The lower leg of a stepping platform is a 40 x 80 mm aluminium profile that swings through 44° at its top, in the plane of its 40 mm side, from 29° to 73° out of line with the fork that carries it. The pivot must lie 30 mm above the middle of the profile's end, which has M6 threads at ±14.5 and ±34.5 mm. The fork above it is 28.4 mm wide inside and 52 mm outside, with its base 22 mm from the pivot. That base is 40 x 80 mm, with M6 cap screws at the same ±14.5 and ±34.5 mm, their heads toward the pivot. The fork's 16 mm pin runs in two flanged bushes, 18 mm outside and 12 mm long, with flanges 1 mm thick. The joint passes up to 4.4 kN in the swing plane, and 127 N m sideways when only one of the leg's two wheels touches the ground. Expect dust; the yearly need is eight.

A single tongue between the fork's cheeks suits both loads. It is 26 mm thick; with two 1 mm bush flanges that makes 28 mm, so 0.4 mm of play remains in the fork.

The tongue is 40 mm wide at its root and runs into a 15 mm radius round the pivot, which clears the fork's base by 7 mm. Sideways bending gives 127 N m / (40 x 26² / 6) mm³ = 28 MPa at the root, low for 6061-T6. The bore is reamed to 18 mm for the pressed bushes, in one pass so that they line up. Both ends of the bore have a chamfer of 1.5 mm, because the bushes are rounded by about 1 mm under their flanges. At an end without a chamfer the flange would stand 1 mm off the tongue. With 0.5 mm at both ends each would still stand off by 0.5 mm, 1 mm in all against 0.4 mm of play, and the joint wouldn't go into the fork.

The foot is a plate of 40 x 80 x 8 mm with four 6.6 mm holes over the profile's threads. It is the weakest place. If the tongue tips sideways over one edge, the two screws 47.5 mm from that edge hold it with 127 N m / 47.5 mm = 2.7 kN. They pull 21.5 mm outside the tongue and bend the plate to 2.7 kN x 21.5 mm / (40 x 8² / 6) mm³ = 136 MPa, about half the yield strength of 6061-T6. The screw heads start 29.5 mm from the middle, outside the fork's cheeks, which end at 26 mm. They do face the screw heads on the fork's base, and at 73°, where they come closest, still clear them by 2 mm.

Plate and tongue are milled from one block and anodised black.

The part in CadQuery (millimetres):

```python
"""Knee knuckle."""

import math
import cadquery as cq

SIDES = (-1, 1)
CLEAR = {3: 3.4, 4: 4.5, 5: 5.5, 6: 6.6, 8: 9}
RAIL_H = 80
CORNER_PORTS = [(sx * 14.5, sy * 34.5) for sx in SIDES for sy in SIDES]  # the stock section is the kind with four corner holes, which take M6
KNEE_RISE = 30

# A milled pivot bracket: a plate as wide as the profile, with one tongue
ends = (-20, 20)  # of the plate, along x
plate = 8
pin = (0, KNEE_RISE)  # x, z
radius = 15
outer = 13  # outer face of the tongue, from the middle
bore = 18
screw = 6

BUSH_LEAD_IN = 1.5  # at both ends of the bore; clears the rounding under a bush's flange


def flank_top(side):
    """Where the flank on that side runs into the round end."""
    dx, dz = ends[side > 0] - pin[0], plate - pin[1]
    turn = math.atan2(dz, dx) + side * math.acos(radius / math.hypot(dx, dz))
    return pin[0] + radius * math.cos(turn), pin[1] + radius * math.sin(turn)


tongue = (
    cq.Workplane("XZ")
    .moveTo(ends[0], 0)
    .lineTo(ends[1], 0)
    .lineTo(ends[1], plate)
    .lineTo(*flank_top(1))
    .threePointArc((pin[0], pin[1] + radius), flank_top(-1))
    .lineTo(ends[0], plate)
    .close()
    .moveTo(*pin)
    .circle(bore / 2)
    .extrude(outer, both=True)
)

# a bush is pressed in from each side
tongue = (
    tongue.edges("%CIRCLE")
    .edges(cq.selectors.RadiusNthSelector(0))
    .chamfer(BUSH_LEAD_IN)
)

result = (
    cq.Workplane("XY")
    .box(ends[1] - ends[0], RAIL_H, plate, centered=(True, True, False))
    .faces(">Z")
    .workplane(origin=(0, 0, 0))
    .pushPoints(CORNER_PORTS)
    .hole(CLEAR[screw])
    .union(tongue)
)
```
